This is the long upright of a swing arm that holds a logger box beside a drill rig's mast. At its foot it is welded to a short crank of the same section that leans 45 degrees, their centrelines meeting there. At the top, 938 mm higher, a pivot pin with a 54 mm collar is welded on and closes the end; its spigot will be turned to suit. The box's centre is 270 mm above that, and someone may lean on it with 300 N. An M8 wing screw enters the outboard side 275 mm above the foot, through an M8 nut that is welded on over its hole. Painted, outdoors, 40 a year.

Leaning on the box bends the foot of the tube by 300 N × (938 + 270) mm = 362 N m. A 40 × 40 × 2.5 mm square tube with its rounded corners has a modulus of about 4,210 mm³, so the stress is 86 MPa. In S355 that is comfortable for a welded joint that is loaded often, and the arm stays light enough to swing by hand. The vent hole, 14 mm above the foot, leaves a modulus of about 3,500 mm³, so a sideways push gives 300 N × 1,194 mm / 3,500 mm³ = 102 MPa there. At the hole's very edge it peaks at about three times the plain tube's 85 MPa, or 255 MPa, still below the yield of 355 MPa.

Square tube gives flat sides for welding on fittings, and its 35 mm bore takes the pin's spigot while the 54 mm collar covers the end.

The top is sawn square. The foot is mitred at 22.5 degrees, half the crank's lean, so both tubes present the same outline at the joint.

There are two holes in the outboard wall: 9 mm for the M8 screw at 275 mm, and 10 mm just above the foot. The second lets hot air out while the closed tube is being welded. Left open, it would let in rain, and the arm has no drain below it, so a 10 mm plastic plug closes it after painting.

The part in FreeCAD (millimetres):

```python
"""Arm tube."""

import FreeCAD as App
import Part
from FreeCAD import Vector
from math import atan2, degrees, dist, radians, tan

Y, Z = Vector(0, 1, 0), Vector(0, 0, 1)
ARM = (40, 40, 2.5)
ARM_PATH = ((-207, 203), (-207, 262), (-297, 352), (-297, 1290))
WING_SCREW_Z = (275, 90)


def centred(w, h, r, z0, z1):
    """A bar along z, centred on the axis, its long edges rounded."""
    bar = Part.makeBox(w, h, z1 - z0, Vector(-w / 2, -h / 2, z0))
    return bar.makeFillet(r, [e for e in bar.Edges if e.BoundBox.ZLength > (z1 - z0) / 2]) if r else bar


def slab(points, y0, y1):
    """An outline in (x, z), extruded along y."""
    corners = [Vector(x, y0, z) for x, z in points]
    return Part.Face(Part.makePolygon(corners + corners[:1])).extrude(Y * (y1 - y0))


def box_tube(section, length, start=0, end=0):
    """A hollow section along z (with no wall, a flat bar), its ends mitred by so many degrees."""
    w, h, wall = section
    a, b = w * tan(radians(start)), w * tan(radians(end))
    tube = centred(w, h, 1.5 * wall, -w, length + w)
    if wall:
        tube = tube.cut(centred(w - 2 * wall, h - 2 * wall, 0.5 * wall, -w, length + w))
    return tube.common(slab([(-w, -a), (w, a), (w, length + b), (-w, length - b)], -h, h))


def lean(a, b):
    return degrees(atan2(b[0] - a[0], b[1] - a[1]))


def mitred(section, path, k, first=0):
    """Length k of a mitred run of hollow section."""
    leans = [lean(a, b) for a, b in zip(path, path[1:])]
    halves = [first, *((b - a) / 2 for a, b in zip(leans, leans[1:])), 0]
    return box_tube(section, dist(path[k], path[k + 1]), halves[k], -halves[k + 1])


p = mitred(ARM, ARM_PATH, 2)
p = p.cut(Part.makeCylinder(9 / 2, ARM[1], Vector(0, -ARM[1], WING_SCREW_Z[0]), Y))
p = p.cut(Part.makeCylinder(10 / 2, ARM[1], Vector(-4, -ARM[1], 14), Y))  # vents the closed tube for welding; plugged after painting

result = p
Part.show(result)
```
